If a driver is trapped between a pallet truck's handle and a wall, pressing a large red cap on the handle's end must signal the truck to back off.

- Datum: the head's flat top and the axis of the switch plunger. "Ahead" is toward the driver.
- The head's top is 104 wide, from 32 ahead to 60 behind, with its edges rounded by 9.
- A hinge pin, 4 in diameter and 60 long, lies 21 ahead and 7 up. It sits in a post 32 wide, whose rear face is 14 ahead and which is 29 high.
- A collar 85 wide and 11 high runs from 13 ahead to 49 behind.
- The plunger, 12 thick, ends 18 up. It must go down about 3 and has 5 of travel.
- A spring round it, 21.2 across and 18 long, returns the cap.
- The push is level, with the handle 15° to 68° from upright.
- 60 a year.

When the handle stands only 15° from upright, a level push runs almost across the plunger, and a straight push-button would jam. The cap is therefore a flap on the front pin. It rises 53 above the hinge, so a level push has a lever that turns it down.

The rim slopes by 8°. Pressed, it lies flat on the head and stops there, after moving the plunger 21 x sin 8° = 3. Along its sides and back it stands over the head's rounded edges, so it bears mainly at its rear corners. At rest, a boss inside the cap leans on the hinge post. A recess of 23 in that boss locates the spring.

The cap is 94 x 86 and rounded toward the top, since it meets a body. Its wall is 3.3, which clears the collar by about 1 on each side. Two knuckles beside the post take the pin in 4.3 holes.

At 60 a year the hollow shape with its inner boss is printed from nylon powder and painted red.

The part in CadQuery (millimetres):

```python
"""Belly button. At rest its spring boss leans on the hinge post; pressed, its sloping rim lies flat on the head.

Drawn in its place on the truck: the head's top is at z = 1343, the plunger's axis at x = 0, y = -56, and ahead is -y.
"""

import cadquery as cq

HEAD_HALF = 52
HEAD_Y0 = -88
HEAD_Y1 = 4
HEAD_Z1 = 1343
HEAD_SPLIT = -56
SHELL_WALL = 2.8
BELLY_H = 60
BELLY_HINGE = (-77, 1350)
BELLY_SWING = 8
BELLY_PIN = 4
BELLY_PIN_L = 60
BELLY_POST_HALF, BELLY_POST_Y, BELLY_POST_TOP, BELLY_PLINTH = 16, -70, 1372, 11
SIDES = (-1, 1)


def rounded_rect(width, height, radius):
    wire = cq.Workplane("XY").rect(width, height).val()
    return wire.fillet2D(radius, wire.Vertices())


BELLY_Z = HEAD_Z1 + 0.5
BELLY_SPRING = 18
BELLY_SEAT = HEAD_Z1 + BELLY_SPRING


def belly_skin(inset):
    middle = (HEAD_Y0 + HEAD_Y1) / 2 - 3
    sections = [
        rounded_rect(2 * (half_x - inset), 2 * (half_y - inset), corner - inset).moved(
            cq.Location((0, middle, BELLY_Z + up * (BELLY_H - inset)))
        )
        for up, half_x, half_y, corner in ((0, 47, 43, 14), (0.45, 47, 42, 18), (0.72, 43, 37, 22), (0.9, 35, 28, 20), (1, 22, 15, 12))
    ]
    return cq.Workplane(obj=cq.Solid.makeLoft(sections))


low, half = HEAD_Z1 + BELLY_PLINTH, HEAD_SPLIT - BELLY_POST_Y
spring_axis = cq.Workplane("XY", origin=(0, HEAD_SPLIT, low))

hollow = (
    belly_skin(SHELL_WALL + 0.5)
    .cut(spring_axis.box(2 * half, 2 * half, BELLY_POST_TOP - low, centered=(True, True, False)))
    .cut(spring_axis.circle(18 / 2).extrude(BELLY_H))
)
for s in SIDES:  # knuckles
    hollow = hollow.cut(
        cq.Workplane("YZ", origin=(s * (BELLY_POST_HALF + 0.4), *BELLY_HINGE)).circle(10 / 2).extrude(s * HEAD_HALF)
    )

rim = (
    cq.Workplane("XY", origin=(0, 0, HEAD_Z1 - 20))
    .box(200, 200, 20, centered=(True, True, False))
    .rotate((0, *BELLY_HINGE), (1, *BELLY_HINGE), BELLY_SWING)
)
pin = (
    cq.Workplane("YZ", origin=(-BELLY_PIN_L / 2 - 1, *BELLY_HINGE))
    .circle((BELLY_PIN + 0.3) / 2)
    .extrude(2 * HEAD_HALF)
)

button = (
    belly_skin(0)
    .cut(hollow)
    .cut(rim)
    .cut(spring_axis.circle(23 / 2).extrude(BELLY_SEAT - low))
    .cut(pin)
)

result = button
```
